- Closes the top of a centrifuge's case behind the lid, over the cooling unit, and lets air pass between that unit and the room at both sides. Mains parts lie below.
- Datum: rotor's axis and bench; x right, y rearward, z up, mm.
- It stands on a steel deck at z 214, which is 310 wide over side edges rounded to 3 mm, and ends at y 400.
- Air comes through an opening in the deck, x ±135, y 191 to 371.
- Two 6.4 wide slots run forward from that opening and end at x ±75, y 176. Two Ø4.5 holes lie at x ±75, y 386.
- Only the rear holes can be reached with a tool, from behind.
- The swinging lid reaches back to y 157 at z 233. Shut, its rear edge is 250 high, and the cover should be level with it.
- Hands press on the top; it is wiped with detergent.
- Make 2,000 a year.

A shallow box with slots and screw bosses suits injection moulding, and at 2,000 a year one mould replaces a good deal of bending and joining. ABS V0 is chosen because mains parts lie below. The walls are 2.5 mm and lean 5°, which frees the part from the mould.

Four bosses stand on the deck. The front two take shoulder studs that slide into the deck's slots, as no tool reaches them; the rear two take screws from below. All are cored, which lessens the sink marks over them but doesn't prevent them: where they meet the 2.5 mm top, their own walls are 3.0 mm thick. Four shallow marks must be expected there, and a fine texture on the top makes them hard to see.

Each side has 21 air slots. They run out through the top edge and widen upward from 3.6 to 4.8 mm, so the mould forms them without slides.

Three ribs run front to back under the top and stiffen it against hands. At under 1.7 mm they are thinner than the wall, which keeps sink marks on the outside shallow. The front wall starts at y 161 and leaves the swinging lid more than 5 mm. The side walls stand over the deck's rounded edges, which leaves a groove up to 1.3 mm high outside; front wall, back wall and bosses carry the cover.

The part in build123d (millimetres):

```python
"""Rear cover."""

from build123d import *

HALF = 155
BACK = 400
DECK = 214
WALL = 2.5
VENT_PITCH = 8
VENT_COUNT = 21
VENT_Y = 284
COVER_FRONT, TOP = 161, 250
COVER_SCREWS = [(s * 75, y) for y in (176, 386) for s in (-1, 1)]


def outline(points):
    """A face through the points; a third number rounds that corner."""
    face = Face(Wire.make_polygon([p[:2] for p in points]))
    for p in points:
        if len(p) > 2:
            face = face.fillet_2d(p[2], [face.vertices().sort_by_distance(p[:2])[0]])
    return face if face.normal_at().Z > 0 else -face


def holes(plane, points, d, depth, taper=0):
    """Round holes from the plane, against its normal."""
    with BuildSketch(plane) as s, Locations(*points):
        Circle(d / 2)
    extrude(s.sketch, -depth, taper=taper, mode=Mode.SUBTRACT)


def level(z):
    return Plane.XY.offset(z)


def side(x):
    return Plane.YZ.offset(x)


def cover_body(inset=0):
    with BuildPart() as p:
        with BuildSketch(level(DECK)), Locations((0, (COVER_FRONT + BACK) / 2)):
            RectangleRounded(2 * (HALF - 0.5 - inset), BACK - COVER_FRONT - 2 * inset, 12 - inset)
        extrude(amount=TOP - DECK - inset, taper=5)
        fillet(p.edges().group_by(Axis.Z)[-1], 3.5 - inset)
    return p.part


with BuildPart() as ribs:
    with BuildSketch(level(TOP)), Locations((0, (COVER_FRONT + BACK) / 2)), GridLocations(60, 0, 3, 1):
        Rectangle(1.7, BACK - COVER_FRONT + 2)
    extrude(amount=DECK + 3 - TOP, taper=0.6)
    add(cover_body(1), mode=Mode.INTERSECT)
with BuildPart() as p:
    add(cover_body())
    add(cover_body(WALL), mode=Mode.SUBTRACT)
    add(ribs.part)
    with BuildSketch(level(TOP - WALL)), Locations(*COVER_SCREWS):
        Circle(4.4)
    extrude(amount=DECK + WALL - TOP, taper=0.7)
    holes(level(TOP - WALL), COVER_SCREWS, 2.75, TOP - WALL - DECK, taper=-0.5)
    for s in (-1, 1):
        with BuildSketch(side(s * (HALF - 9))), Locations((VENT_Y, DECK + 6)), GridLocations(VENT_PITCH, 0, VENT_COUNT, 1):
            add(outline([(-1.8, 0), (1.8, 0), (2.4, 31), (-2.4, 31)]))
        extrude(amount=s * 9, mode=Mode.SUBTRACT)

result = p.part
```
